Three bars per model helicopter, 900 a year, hold two 2 mm side plates exactly 60 mm apart. An M3 screw enters each end from outside, up to 5 mm deep, through a 3.3 mm hole in the plate. One of the bars also anchors the strap that keeps the flight packs in, which can pull across its middle with 28 N. Outside the plates, the end screws of another also hold the feet of two braces.

The bar must set a distance and take two screws, so it is a plain round standoff: 6 mm bright bar of 6061, faced to 60 mm and tapped M3 at both ends. Six millimetres leaves a 1.5 mm wall round the thread and a shoulder that covers the plate's 3.3 mm hole.

The strap loads the bar's middle. Taken as a beam on its ends, the bar sees 28 x 60 / 4 = 420 N mm, which is 20 MPa, so the same bar does for all three places. The threads are 7 mm deep, and a 5 mm screw never reaches the bottom before its head is tight. Small chamfers of 0.3 mm at the ends keep burrs off the plates.

The model, in FreeCAD:

```python
"""Lower cross member."""

import FreeCAD as App
import Part
from FreeCAD import Vector

LEAD = 0.3                       # lead-in chamfer of seats and shaft ends
PITCH = {2: 0.4, 2.5: 0.45, 3: 0.5, 4: 0.7}
TAP_DEPTH = 7                    # blind M3 holes of the frame
LOWER_IN = 30
MEMBER_D = 6
Z = Vector(0, 0, 1)


def half_section(points):
    """A closed half section (r, z), to revolve about Z."""
    corners = [Vector(r, 0, z) for r, z in points]
    return Part.Face(Part.makePolygon(corners + corners[:1]))


def tapped(d, at, way, depth):
    """A blind tapped hole: the thread, two pitches of core hole and the drill's point."""
    core, drilled = (d - PITCH[d]) / 2, depth + 2 * PITCH[d]
    section = half_section([(0, 0), (d / 2, 0), (d / 2, depth), (core, depth), (core, drilled), (0, drilled + 0.6 * core)])
    hole = section.revolve(Vector(0, 0, 0), Z, 360)
    hole.Placement = App.Placement(at, App.Rotation(Z, way))
    return hole


d = MEMBER_D
length = 2 * LOWER_IN
big = d / 2

section = half_section([(0, 0), (big - LEAD, 0), (big, LEAD), (big, length - LEAD), (big - LEAD, length), (0, length)])
bar = section.revolve(Vector(0, 0, 0), Z, 360)
bar = bar.cut(tapped(3, Vector(0, 0, 0), Z, TAP_DEPTH))
bar = bar.cut(tapped(3, Vector(0, 0, length), Vector(0, 0, -1), TAP_DEPTH))

result = bar
Part.show(result)
```
